- Closes the inlet side of a centrifugal pump that moves muddy, gritty tank water.
- Datum: the front face of the pump casing, z 0, with z pointing out of the pump; centre on the shaft.
- Casing: 160 outside, chamber about 62 in radius, four M5 threads on radius 72.
- Open impeller vanes, out to radius 52, end at z -1. That gap of 1 mm must hold in service, or the pump loses head.
- Inlet: 70 mm bore, in line with the duct's.
- A duct wall stands at z 7.7. Between it and the cover goes a soft sponge ring, 100 x 70 and 4 thick when free, which needs a flat face and some squeeze.
- Pressure inside: up to 1 bar above the outside.
- Quantity: 30 a year.

The vanes sweep grit along this face all day, so it should be hard and stay flat. A plain ring of 316, laser-cut, starts flat and doesn't rust, but it is not hard: it has some 200 HV, and quartz grit about 1000. The grit will wear it and open the 1 mm gap, so measure the gap at each service, and fit a new ring once wear shows in it.

At 5 mm thick it leaves 2.7 mm for the 4 mm sponge, about a third of squeeze. It is also stiff enough. Taken as strips held at the screws and free for 37 mm inward, it bends by about 0.01 mm under 1 bar, and some 0.03 more between the screws, nothing beside the 1 mm gap. The pressure lifts it with some 820 N, or 205 N for each of the four screws.

The outside follows the casing at 160 mm and the eye is 70 like the duct. The M5 heads are countersunk, so nothing stands up in the narrow space before the duct wall. With the screws on radius 72, 2.4 mm of metal remains outside each countersink.

The part in build123d (millimetres):

```python
"""Suction cover."""

import math
from typing import NamedTuple
from build123d import *

DOWN = (0, 0, -1)
CLEARANCE = {3: 3.4, 4: 4.5, 5: 5.5, 6: 6.6, 8: 9, 10: 11, 12: 13}
SINK = 2.24  # countersink over thread diameter, ISO 10642


class Holes(NamedTuple):
    """Like holes: their mouths, the way in, the drill and its full-diameter depth."""

    points: list
    along: tuple
    d: float
    depth: float
    thread: int = 0
    thread_depth: float = 0
    sink: float = 0
    blind: bool = False
    reamed: bool = False


def sunk(m, depth, along, points):
    return Holes(points, along, CLEARANCE[m], depth, sink=SINK * m)


def circle_of(count, radius, z, first=0):
    return [(radius * math.cos(a), radius * math.sin(a), z) for a in (math.radians(first + 360 * k / count) for k in range(count))]


VOLUTE_R = 80
PUMP_BOLT_R = 72
SUCTION_COVER_T, EYE_D = 5, 70
SUCTION_COVER_HOLES = sunk(5, SUCTION_COVER_T, DOWN, circle_of(4, PUMP_BOLT_R, SUCTION_COVER_T))


def seats(holes, lift=0):
    """A place at each hole's mouth, with z pointing out of it."""
    out = -Vector(holes.along)
    return [Location(Plane(origin=Vector(point) + out * lift, z_dir=out)) for point in holes.points]


def drill(*groups):
    for holes in groups:
        r, wide = holes.d / 2, max(holes.sink, holes.thread, holes.d) / 2
        wall = [(wide, 0), (r, r - wide)] if holes.sink else [(wide, 0)]
        if holes.blind:
            wall += [(wide, -holes.thread_depth), (r, -holes.thread_depth), (r, -holes.depth), (0, -holes.depth - 0.6 * r)]
        else:
            wall += [(wall[-1][0], -holes.depth), (0, -holes.depth)]
        cutter = Solid.revolve(Face(Wire.make_polygon([(x, 0, z) for x, z in dict.fromkeys([(0, 0), *wall])])), 360, Axis.Z)
        with Locations(*seats(holes)):
            add(cutter, mode=Mode.SUBTRACT)


def ring_sketch(outer, inner):
    with BuildSketch() as sketch:
        Circle(outer / 2)
        Circle(inner / 2, mode=Mode.SUBTRACT)
    return sketch.sketch


with BuildPart() as cover:
    extrude(ring_sketch(2 * VOLUTE_R, EYE_D), amount=SUCTION_COVER_T)
    drill(SUCTION_COVER_HOLES)

result = cover.part
```
